- Cross wall inside the welded floor base of a palletizing robot. It guides a truck's fork on one face and supports the deck under the robot's column.
- It stands between two side walls whose inner faces are 784 mm apart, and is welded to both.
- The deck's underside is 108 mm above the floor, and is welded to it.
- Worst load: when a power cut stops the arm, the column's tipping moment of 2,500 N m is shared by two such walls 177 mm apart, so 14,100 N pushes down or pulls up at mid-length.
- Fork tips scrape and knock its face.
- Needed: 400 a year.

Pushed down, this wall can rest on the floor if it is as high as the gap allows. Pulled up, it is a beam between the side walls. So I use the full 108 mm of height.

With 8 mm of thickness the section modulus is 8 x 108² / 6 = 15,600 mm³. The moment at mid-length is 14,100 x 0.784 / 4 = 2,760 N m, which gives 177 MPa. S235 yields at 235, and the deck welded on top takes part of the load.

It is a plain rectangle, 784 x 108 mm, laser-cut, without holes or flanges: a fork tip finds nothing to catch, and the piece can't be welded in the wrong way round.

The part in build123d (millimetres):

```python
"""Fork wall, drawn lying flat: X runs from side wall to side wall with 0 at mid-length, Y up from the floor, and Z through the thickness."""

from functools import cache
from typing import NamedTuple
from build123d import *

PITCH = {3: 0.5, 4: 0.7, 5: 0.8, 6: 1, 8: 1.25, 10: 1.5, 12: 1.75, 18: 1, 9.73: 0.907}
BASE_H, DECK_T, WALL_T = 120, 12, 8
WALL_H = BASE_H - DECK_T
BAR_HALF = 745
SPINE_HALF = 400
TAB_SCREW_Z = 50
TAB_SCREW_GAP = 44
TAB_Y = {"bar": 700, "spine": 345}
GUIDE_Z = (35, 88)
BAR_HOLE, BAR_GUIDE_Y = (580, 40, 25), 490  # in the crossbar's back, on each side: a cable hole (y, z, diameter), and two more holes for a pallet guide
UP = (Align.CENTER, Align.CENTER, Align.MIN)
Z = Vector(0, 0, 1)


class Holes(NamedTuple):
    """Like holes: where each starts and which way it runs. kind: plain, tapped, tapped through or reamed. head: a countersink, or with sunk a counterbore."""
    spots: list
    d: float
    depth: float
    kind: str = "plain"
    head: float = 0
    sunk: float = 0

    def drill(self):
        """Diameter and full-size depth of the drill that comes first."""
        if self.kind == "reamed":
            return round(self.d - 0.2, 1), self.depth + 1
        if self.kind.startswith("tapped"):
            return round(self.d - PITCH[self.d] + 0.01, 1), self.depth + (2.5 * PITCH[self.d] if self.kind == "tapped" else 0)
        return self.d, self.depth

    def threads(self):
        return [{"male": False, "d": self.d, "pitch": PITCH[self.d], "from": rounded(p), "to": rounded(p + way * self.depth)} for p, way in self.spots]


def rounded(v):
    return [round(c, 5) for c in v]


def spots_at(points, z, way=-Z):
    return [(Vector(x, y, z), way) for x, y in points]


def drill(*patterns):
    """Cuts hole patterns into the part that is being built."""
    for h in patterns:
        with Locations(*[Plane(p, z_dir=way) for p, way in h.spots]):
            Cylinder(h.d / 2, h.depth, align=UP, mode=Mode.SUBTRACT)
            if h.drill()[1] > h.depth:
                Cylinder(h.drill()[0] / 2, h.drill()[1], align=UP, mode=Mode.SUBTRACT)
            if h.sunk:
                Cylinder(h.head / 2, h.sunk, align=UP, mode=Mode.SUBTRACT)
            elif h.head:
                Cone(h.head / 2, h.d / 2, (h.head - h.d) / 2, align=UP, mode=Mode.SUBTRACT)


def outline(points, plane=Plane.XY):
    """A sketch through (x, y), or (x, y, corner radius)."""
    turn = sum(a[0] * b[1] - a[1] * b[0] for a, b in zip(points, points[1:] + points[:1]))
    with BuildSketch(plane) as sketch:
        Polygon(*[p[:2] for p in (points if turn > 0 else points[::-1])], align=None)
        for x, y, radius in (p for p in points if len(p) > 2):
            fillet(sketch.vertices().sort_by_distance((x, y, 0))[0], radius)
    return sketch.sketch


def oblong(x0, x1, y0, y1, radius=0):
    return [(x, y, radius) if radius else (x, y) for x, y in ((x0, y0), (x1, y0), (x1, y1), (x0, y1))]


def tab_holes(y):
    return [Holes(spots_at([(side * y + gap * TAB_SCREW_GAP / 2, TAB_SCREW_Z) for side in (-1, 1) for gap in (-1, 1)], WALL_T), 8, WALL_T, "tapped through")]


def bar_back_holes():
    y, z, d = BAR_HOLE
    return [Holes(spots_at([(side * BAR_GUIDE_Y, z) for side in (-1, 1) for z in GUIDE_Z], WALL_T), 8, WALL_T, "tapped through"), Holes(spots_at([(-y, z), (y, z)], WALL_T), d, WALL_T)]


WEBS = {"Fork wall": (SPINE_HALF - WALL_T, []), "Spine end": (SPINE_HALF - WALL_T, tab_holes(TAB_Y["spine"])), "Crossbar face": (BAR_HALF - WALL_T, tab_holes(TAB_Y["bar"])), "Crossbar back": (BAR_HALF - WALL_T, bar_back_holes())}


@cache
def make_web(name):
    half, holes = WEBS[name]
    with BuildPart() as web:
        extrude(outline(oblong(-half, half, 0, WALL_H)), WALL_T)
        drill(*holes)
    return web.part


result = make_web('Fork wall')
```
